- In a hand valve for vacuum and nitrogen, this part closes the body, drives the stem and holds the valve in a panel. Each oven has two valves: 2,000 a year.
- Datum: the body's front face, z outward.
- The body, hexagon 36, has a thread M20 × 1.5, 10.5 deep.
- The stem is stainless steel with a thread M10 × 1.5. Shut, its piston's shoulder lies at z −16.5; it must be stopped after five turns, 7.5 mm further out.
- The panel's inner face is at z 4 and its outer face at z 7, with a hole of 16.3. Outside come a washer 0.5 thick and a nut M16 × 1, 2.5 thick.
- The knob's hollow, 24 wide, covers the nut; its floor is at z 17 with the valve shut.
- The stem's O-ring seals deeper in the body, so no gas gets here.
- Torque at the knob: 0.3 N·m.

Stainless on stainless threads tend to seize, and this one is turned daily, so the bonnet is brass C360. It is turned from 27 mm hexagon bar, which leaves the spanner flats without milling.

The flange is 4 mm thick and fills the space between body and panel, so the panel nut clamps the sheets against it. Below it the M20 thread is 9 mm long. Its end face is the stop: the piston travels from −16.5 to −9, exactly 7.5 mm. A relief 3 mm wide, turned down to 17.7 mm, lets the flange seat flat on the body.

The nose, with its M16 × 1 thread, ends at z 14. Washer and nut take 3 of the 7 mm outside the panel, and 3 mm stay free to the knob's floor. The M10 thread runs through the full 23 mm, which guides the stem well. About 2.4 mm of brass remains between the two threads in the nose.

CAD program (CadQuery, mm):

```python
"""Valve bonnet."""

import math

import cadquery as cq

SKIN_T = 1
BACKING_T = 2
BONNET_HEX = 27
BONNET_FLANGE = 4
BONNET_THREAD = 20
BONNET_THREAD_L = 9
NOSE_D = 16
NOSE_L = 7
STEM_THREAD = 10
VALVE_INSET = SKIN_T + BACKING_T + BONNET_FLANGE  # from the panel's outer face to the body
THREAD_RELIEF = (3, 1.15)


def turned(*profile):
    """The solid of revolution about z of an outline of (radius, z) points."""
    return cq.Workplane("XZ").polyline(profile).close().revolve(360, (0, 0, 0), (0, 1, 0))


def hexagon(flats, z0, z1):
    """Hexagon bar with its flats toward y and its corners turned off at both ends."""
    r, edge = flats / 2, min(0.06 * flats, (z1 - z0) / 4)
    corner = r / math.cos(math.pi / 6)
    points = [(corner * math.cos(i * math.pi / 3), corner * math.sin(i * math.pi / 3)) for i in range(6)]
    bar = cq.Workplane("XY", origin=(0, 0, z0)).polyline(points).close().extrude(z1 - z0)
    return bar.intersect(
        turned((0, z0), (0.97 * r, z0), (1.18 * r, z0 + edge), (1.18 * r, z1 - edge), (0.97 * r, z1), (0, z1))
    )


thread = cq.Workplane("XY").circle(BONNET_THREAD / 2).extrude(-BONNET_THREAD_L).edges("<Z").chamfer(1)
nose = cq.Workplane("XY").circle(NOSE_D / 2).extrude(VALVE_INSET + NOSE_L).edges(">Z").chamfer(1)
relief = (
    cq.Workplane("XY")
    .circle(BONNET_HEX / 2)
    .circle(BONNET_THREAD / 2 - THREAD_RELIEF[1])
    .extrude(-THREAD_RELIEF[0])
)

bonnet = (
    thread.cut(relief)
    .union(nose)
    .union(hexagon(BONNET_HEX, 0, BONNET_FLANGE))
    .faces(">Z")
    .workplane(origin=(0, 0, 0))
    .hole(STEM_THREAD)
)

result = bonnet
```
